A heavy machine slide is moved by a turning bronze nut that pulls itself along this fixed screw, with up to 23.5 kN either way. Thread Tr50x8 is set by the nut. From the face of the end wall that anchors the screw, the nut's middle travels between 100 and 760 mm, and the nut reaches 68 mm beyond its middle on the far side. The wall has a 40 mm bore, 48 mm deep, with a keyway 12 mm wide, and opens behind into a recess 72 mm in diameter. The nut tries to turn the screw with about 90 N m. Oil is fed to the thread; 60 screws are needed a year.

The nut's far end reaches 760 + 68 = 828 mm, so the thread is 835 mm long and always fills the nut.

C45, turned and threaded, is ample. The 41 mm thread core would buckle at about 120 kN even with its far end free, five times the load.

At the wall the screw steps down to 40 mm. The shoulder takes the push. For the pull, the end carries an M40x1.5 thread for a locknut in the wall's recess, and stress there is about 21 MPa. That thread starts at 45 mm, inside the 48 mm bore, so the nut clamps the wall and not the thread's run-out. The end stands 62 mm from the shoulder.

A key seat 36 mm long holds the screw against turning: 90 N m is 4.5 kN at the key. The 40 mm seat is ground so that the screw stands square to the wall. The wall's bore has no chamfer, so the corner that the wheel leaves at a plain shoulder would hold the shoulder a few tenths of a millimetre off the wall. The wheel therefore runs out in a groove 2 mm wide and 0.3 mm deep, right against the shoulder. The groove's own corner has a radius of 0.2 mm at most, which keeps it below the seat.

The model, in build123d:

```python
"""Radial screw."""

from build123d import *

PX, PY, PZ = Vector(1, 0, 0), Vector(0, 1, 0), Vector(0, 0, 1)
CUT = Mode.SUBTRACT
SLIP = 0.02
SCREW_D = 50
RADIAL_THREAD = 835
KEY_SIZES = [(65, (20, 12, 7.5, 4.9, 36)), (44, (14, 9, 5.5, 3.8, 45)), (38, (12, 8, 5, 3.3, 36)), (30, (10, 8, 5, 3.3, 25)), (22, (8, 7, 4, 3.3, 22))]
RUN_OUT = 3
RELIEF = (2, 0.3)  # groove at the ground seat's shoulder: width and depth; its corner radius is 0.2 at most


def across(axis, at):
    """The sketch plane square to an axis. Its coordinates are the other two of x, y, z, in that order."""
    return {"x": Plane.YZ.offset(at), "y": Plane.XZ.offset(-at), "z": Plane.XY.offset(at)}[axis]


def pull(sketch, axis, span, mode):
    way = {"x": PX, "y": PY, "z": PZ}[axis]
    add(extrude(sketch, max(span) - min(span), dir=way, mode=Mode.PRIVATE), mode=mode)


def revolved(profile, mode=Mode.ADD):
    """A profile of (radius, z) turned about z."""
    with BuildSketch(Plane.XZ) as section:
        Polygon(*profile, align=None)
    add(revolve(section.sketch, Axis.Z, mode=Mode.PRIVATE), mode=mode)


def turned(start, *steps, hole=0, edge=1, mouth=0):
    """A stepped round along z from start; each step is (diameter, the z where it ends). Both ends are chamfered: edge outside, mouth in the hole."""
    outside, z = [], start
    for d, to in steps:
        outside += [(d / 2, z), (d / 2, to)]
        z = to
    if edge:
        (r0, z0), (r1, z1) = outside[0], outside[-1]
        outside = [(r0 - edge, z0), (r0, z0 + edge), *outside[1:-1], (r1, z1 - edge), (r1 - edge, z1)]
    inside = [(hole / 2, z - mouth), (hole / 2, start + mouth)] if mouth else []
    revolved([(hole / 2 + mouth, start), *outside, (hole / 2 + mouth, z), *inside])


def key_section(d):
    """DIN 6885: width, height, depth in the shaft, depth in the hub, and the length used here."""
    return next(row for over, row in KEY_SIZES if d > over)


def keyseat(d, *middles, length=0):
    width, _, depth, _, usual = key_section(d)
    with BuildSketch(across("x", d / 2 - depth)) as seat:
        with Locations(*[(0, z) for z in middles]):
            SlotOverall(length or usual, width, rotation=90)
    pull(seat.sketch, "x", (0, depth + 1), CUT)


with BuildPart() as screw:
    turned(-RADIAL_THREAD, (SCREW_D, 0), (40 - SLIP, 48 - RUN_OUT), (40, 62))
    width, depth = RELIEF
    root = (40 - SLIP) / 2 - depth
    revolved([(root, 0), (root + 1, 0), (root + 1, width), (root, width)], CUT)  # the grinding wheel runs out here
    keyseat(40, 24)

result = screw.part
```
